Halfway along the left side of an outdoor machine cabin, an upright ties the foot rail to the top rail. All the rails are 60 mm square tube. The foot rail's top is 60 mm above the ground and the top rail's underside 1,640 mm. Two more rails meet the post from front and rear, centred at 970 mm, and bring less than 1 kN down. A 2 mm side panel is held to the outer face by M6 screws at 970 and 1,350 mm. The mains inlet is held to the inner face by M6 screws at 540 and 660 mm, and its cable may be tugged with 500 N. An earth stud is welded to the same face at 820 mm. All screws lie on the post's centre line. Forty are needed yearly.

Strength hardly matters here. A 500 N tug at 600 mm, between supports at 60 and 940 mm, bends the post with about 104 N·m, or 9 MPa in 60 × 60 × 3 tube. I use that S235 tube because it meets the rails flush, and its 3 mm wall suits M6 rivet nuts. Three millimetres of wall would hold only three turns of a cut M6 thread.

The post is 1,580 mm long with square sawn ends that butt against the rails. It has four 9 mm holes, two outward and two inward, each with a 0.5 mm countersink so that the nut's head lies flush under the panel or inlet.

The holes are piloted after the frame is welded, through the parts that will be screwed on, and then opened to 9 mm. Drilled earlier, they would move with the weld shrinkage. The frame is then powder coated, with the earth stud masked: a coat under its cable lug could break the mains earth.

The part in CadQuery (millimetres):

```python
"""Left mid post, upright along z. The origin is at its middle, 850 mm above the ground; +x points out of the cabin."""

import cadquery as cq

SIDES = (-1, 1)
LEAD_IN = 0.5
RIVET_NUT = {6: (9, 12, 6.5), 8: (11, 14, 9)}  # hole, length as set, thread; every thread in a tube's wall is one
CABIN_H = 1700
TUBE, TUBE_WALL = 60, 3
HALF = TUBE / 2
DECK_Z = 970  # centre of the upper deck's tubes
LEFT_ROWS = (DECK_Z, 1350)
INLET_Z = 600
INLET_SCREWS = 120


def rows(heights):
    return [(0, z - CABIN_H / 2) for z in heights]


NUT_HOLES = {
    1: rows(LEFT_ROWS),
    -1: rows([INLET_Z + s * INLET_SCREWS / 2 for s in SIDES]),
}
length = CABIN_H - 2 * TUBE
size = TUBE
wall = TUBE_WALL
d = RIVET_NUT[6][0]

bore = cq.Workplane("XY").box(size - 2 * wall, size - 2 * wall, length).edges("|Z").fillet(wall)
tube = cq.Workplane("XY").box(size, size, length).edges("|Z").fillet(2 * wall).cut(bore)

for side, places in NUT_HOLES.items():
    face = cq.Plane(origin=(side * HALF, 0, 0), xDir=(0, side, 0), normal=(side, 0, 0))
    tube = (
        tube.copyWorkplane(cq.Workplane(face))
        .pushPoints(places)
        .cskHole(d, d + 2 * LEAD_IN, 90, depth=2 * wall)
    )

result = tube
```
